First gear of a servo's reduction, carried on the motor shaft. Heights count from the motor's mounting face.
- Shaft: 2 mm, knurled at its end to a mean 2.01 mm, reaching height 6.1. The motor's collar ends at 1.5.
- Driven wheel: tempered steel, module 0.3, 76 teeth, shift -0.4, from 4.3 to 6.1, axis 13.5 mm away; ratio 5.43.
- The motor is fitted from below with this gear already on it, through a 7 mm hole in the deck.
- Another wheel turns above height 6.4.
- Torque 65 mN m at the current limit, for short spells, and 13 mN m rated, in both directions; 11,500 rpm.
- Greased, in a sealed case; 500 a year.

The ratio gives 14 teeth at module 0.3. A shift of +0.4 thickens the roots and brings the tips to 5.04 mm, which passes the 7 mm hole with almost 1 mm all round.

The tooth force is only 65 / 2.1 = 31 N, but on 1.8 mm of such small teeth it presses the flanks with about 950 MPa. Tempered 42CrMo4 bears some 750 MPa without end, and 950 MPa for the short spells at the current limit; at the rated 13 mN m the pressure is about 430 MPa. So it serves, hobbed from bar with no hardening to distort such fine teeth. Tumbling takes off the burrs.

The wheel needs 1.8 mm of face, but the pinion is 4.4 mm long to hold on its shaft. Over that length 65 mN m asks for just 2.4 MPa of shear at the 2 mm bore. The bore is reamed to 2.00 mm for a press on the knurl, with a 0.2 mm lead-in. About 0.85 mm of steel remains between it and the tooth roots.

The top is level with the driven wheel's, 0.3 mm below the wheel above.

CAD program (build123d, mm):

```python
"""Motor pinion. z = 0 is its lower end, 1.7 mm above the motor's mounting face."""

from functools import cache
from math import acos, cos, pi, radians, sin, tan
from build123d import *

LEAD_IN = 0.3
PRESSURE_ANGLE = 20
BACKLASH = 0.02
MOTOR_PINION = (0.3, 14, 0.4, BACKLASH)
GEAR_CHAMFER = 0.2
MOTOR_PINION_L = 4.4
MOTOR_SHAFT_D = 2


def from_below(points, z):
    return [Pos(x, y, z) * Rot(180, 0, 0) for x, y in points]


def half_section(points):
    """A section of (radius, height) corners, to be turned about z."""
    with BuildSketch(Plane.XZ) as section:
        Polygon(*points, align=None)
    return section.sketch


def seat(d, depth, lead=LEAD_IN):
    """The room of a flat-bottomed bore with its lead-in."""
    with BuildPart() as bore:
        revolve(half_section([(0, 0), (0, -depth), (d / 2, -depth), (d / 2, -lead), (d / 2 + lead, 0)]), Axis.Z)
    return bore.part


def tip_d(gear):
    module, teeth, shift, _ = gear
    return module * (teeth + 2 + 2 * shift)


@cache
def gear_plan(gear):
    """Involute teeth with round roots; one tooth is centred on +x."""
    module, teeth, shift, backlash = gear
    alpha = radians(PRESSURE_ANGLE)
    base, floor, tip = module * teeth / 2 * cos(alpha), tip_d(gear) / 2 - 2.25 * module, tip_d(gear) / 2
    foot, step = max(base, floor + 0.3 * module), 2 * pi / teeth
    half = (pi / 2 + 2 * shift * tan(alpha) - backlash / module) / teeth + tan(alpha) - alpha
    flank = [(r, half - tan(acos(base / r)) + acos(base / r)) for r in (foot + (tip - foot) * share for share in (0, 0.15, 0.4, 0.7, 1))]

    def at(r, angle):
        return r * cos(angle), r * sin(angle)

    with BuildLine() as tooth:
        Spline([at(r, -a) for r, a in flank])
        ThreePointArc(at(tip, -flank[-1][1]), at(tip, 0), at(tip, flank[-1][1]))
        Spline([at(r, a) for r, a in reversed(flank)])
        ThreePointArc(at(foot, flank[0][1]), at(floor, step / 2), at(foot, step - flank[0][1]))
    outline = Wire([edge.rotate(Axis.Z, k * 360 / teeth) for k in range(teeth) for edge in tooth.edges()])
    with BuildSketch() as plan:
        add(Face(outline))
    return plan.sketch


with BuildPart() as part:
    extrude(gear_plan(MOTOR_PINION), MOTOR_PINION_L, dir=(0, 0, 1))
    with Locations(*from_below([(0, 0)], 0)):
        add(seat(MOTOR_SHAFT_D, MOTOR_PINION_L, GEAR_CHAMFER), mode=Mode.SUBTRACT)

result = part.part
```
